This piece ends a flat tie bar and fixes it to the side of a thin-walled post.

- The bar is steel, 6 mm thick and 22 mm high, and meets the foot square on. Its axis is the datum.
- The post is a rectangular tube with a 2.3 mm wall. The face used is 100 mm wide, from 48 mm on one side of the axis to 52 mm on the other.
- Two M5 threaded inserts are set in that face, 36 mm to either side of the axis and level with it.
- The bar pulls with up to 720 N and pushes with up to 620 N, reversing with each machine cycle.
- The post and bar must come apart with a hex key.
- Make 60 a year, for indoor use.

The inserts sit near the tube's corners because the thin wall is stiff there, so the foot has to carry the pull from its middle out to them. It acts as a small beam on a 72 mm span: 720 N × 72/4 = 13 N·m. A section of 22 × 10 mm has a modulus of 367 mm³, so it sees 35 MPa, low enough for a load that reverses all day.

Stock steel flat of that size is sawn to 88 mm, which leaves 8 mm beyond each hole's centre. The two 5.5 mm holes give the M5 screws a little play to meet the inserts.

Its height equals the bar's, so the bar is welded on over its full height. The screws' heads stand nearly 29 mm clear of the bar's sides, with room for a key.

CAD program (CadQuery, mm):

```python
"""Long tie foot."""

import cadquery as cq

CLEAR = {2.9: 3.4, 3: 3.4, 4: 4.5, 4.8: 5.5, 5: 5.5, 6: 6.6, 8: 9}
TIE_H = 22
TIE_FOOT_T = 10
TIE_SPANS = (28, 72)

span = TIE_SPANS[1]

result = (
    cq.Workplane("YZ")
    .rect(span + 16, TIE_H)
    .pushPoints([(-span / 2, 0), (span / 2, 0)])
    .circle(CLEAR[5] / 2)
    .extrude(TIE_FOOT_T)
)
```
